- Pocket behind a case's top corner, in which a bag hook folds away. It carries the hook's pivot and detents and keeps spills out of the instrument.
- Sizes count from the pivot, a 4 x 40 mm pin.
- Case shell: inner side face 14 mm outboard, inner corner radius 14 mm, level seat 12.8 mm above. Its opening is 28.8 mm wide and ends 75 mm below.
- Hook: 28 mm wide and 67 mm long downward, reaching 1 mm inboard. Around the pivot it has an 18 mm radius up to a heel 135° from outboard, counted upward. It swings 90° and must stop there; its hub is 12.5 mm in radius.
- Detents: on each side a 4.5 mm ball, 9 mm outboard, with a spring and an M6 x 6 set screw ending 36 mm from mid-width. Each spring pushes with up to 29 N.
- Bag load: 3 N, 53 mm out.
- Ethanol wipes; 200 a year.

One piece has to be pocket, hinge, stop and spill wall. Its undercut room and cross bores would need a mould with slides, too dear for 200 a year, so it is sintered in PA12.

The room is 28.6 mm wide, 0.3 mm a side for the hook, and has an 18.5 mm radius where the heel sweeps. A step at 225° catches the heel after 90°. It starts outside the 12.5 mm hub, which turns past it.

The back wall is 3 mm and closed. The floor lies 75 mm down, level with the opening's lower edge, so liquid can run out. The outside follows the shell's faces, which gives a continuous bonding surface.

The side walls are 5.7 mm and hold the pin; its hole is reamed to 4.03 mm, since a printed hole is too rough for a close fit. The pin is glued in, so that it can't slide out and its holes don't leak. The detents need more length, so 11 mm bosses reach out to 36 mm. Each takes a threaded insert for the set screw, because 29 N and adjustment would wear a nylon thread. Threadlocker keeps the screw where it is set and closes its thread to spills.

The model, in FreeCAD:

```python
"""Hook housing. The origin lies on the pivot at mid-width; X points outboard, Y upward and Z, which the code calls up, along the pin."""

import FreeCAD as App
import Part
from FreeCAD import Vector
from math import cos, radians, sin

PLAY = 0.1


def polar(r, angle):
    return r * cos(radians(angle)), r * sin(radians(angle))


def prism(edges, half):
    """Closed outline in XY, extruded by half to each side."""
    face = Part.Face(Part.Wire(edges))
    face.translate(Vector(0, 0, -half))
    return face.extrude(Vector(0, 0, 2 * half))


CORNER = 18
WALL = 4
HOOK_W = 28
HOOK_L = 67
NOTCH = 8
HOOK_SWING = 90
HOOK_HEEL = 135
BARB_X = -1
HOUSING_W = 40
HOUSING_BACK = 21.5
DETENT_R = 9
BALL_D = 4.5
DETENT_END = 36


def housing_side(half):
    face, foot = CORNER - WALL, -HOOK_L - NOTCH - 4
    top = face - 1.2
    x, y = polar(face, 45)
    corner = Part.Arc(Vector(face, top - face, 0), Vector(x, top - face + y, 0), Vector(0, top, 0))
    outline = Part.makePolygon([
        Vector(0, top, 0),
        Vector(-HOUSING_BACK, top, 0),
        Vector(-HOUSING_BACK, -12, 0),
        Vector(BARB_X - 3, -28, 0),
        Vector(BARB_X - 3, foot, 0),
        Vector(face, foot, 0),
        Vector(face, top - face, 0),
    ])
    return prism([corner.toShape()] + outline.Edges, half)


foot, stop = -HOOK_L - NOTCH, HOOK_HEEL + HOOK_SWING
up = Vector(0, 0, 1)

# the housing's width, with a detent boss on each side
width = Part.makeBox(200, 200, HOUSING_W, Vector(-100, -100, -HOUSING_W / 2))
bosses = Part.makeCylinder(5.5, 2 * DETENT_END, Vector(DETENT_R, 0, -DETENT_END), up)
housing = housing_side(DETENT_END).common(width.fuse(bosses))

# the hook's heel stops against the step in this room
half = HOOK_W / 2 + 0.3
room = Part.makeCylinder(CORNER + 0.5, 2 * half, Vector(0, 0, -half), up)
step = Part.makePolygon([
    Vector(*polar(16, stop), 0),
    Vector(*polar(30, stop), 0),
    Vector(BARB_X, -30, 0),
    Vector(BARB_X, -16, 0),
    Vector(*polar(16, stop), 0),
])
room = room.cut(prism(step.Edges, half))
room = room.fuse(Part.makeBox(CORNER, -foot, 2 * half, Vector(BARB_X, foot, -half)))
housing = housing.cut(room.removeSplitter())

housing = housing.cut(Part.makeCylinder(BALL_D / 2 + PLAY, 2 * DETENT_END, Vector(DETENT_R, 0, -DETENT_END), up))
for side in (1, -1):
    end = Vector(DETENT_R, 0, side * DETENT_END)
    housing = housing.cut(Part.makeCylinder(3.5, 8, end, Vector(0, 0, -side)))  # for an M6 insert
housing = housing.cut(Part.makeCylinder(2.015, 2 * DETENT_END, Vector(0, 0, -DETENT_END), up))

result = housing.removeSplitter()
Part.show(result)
```
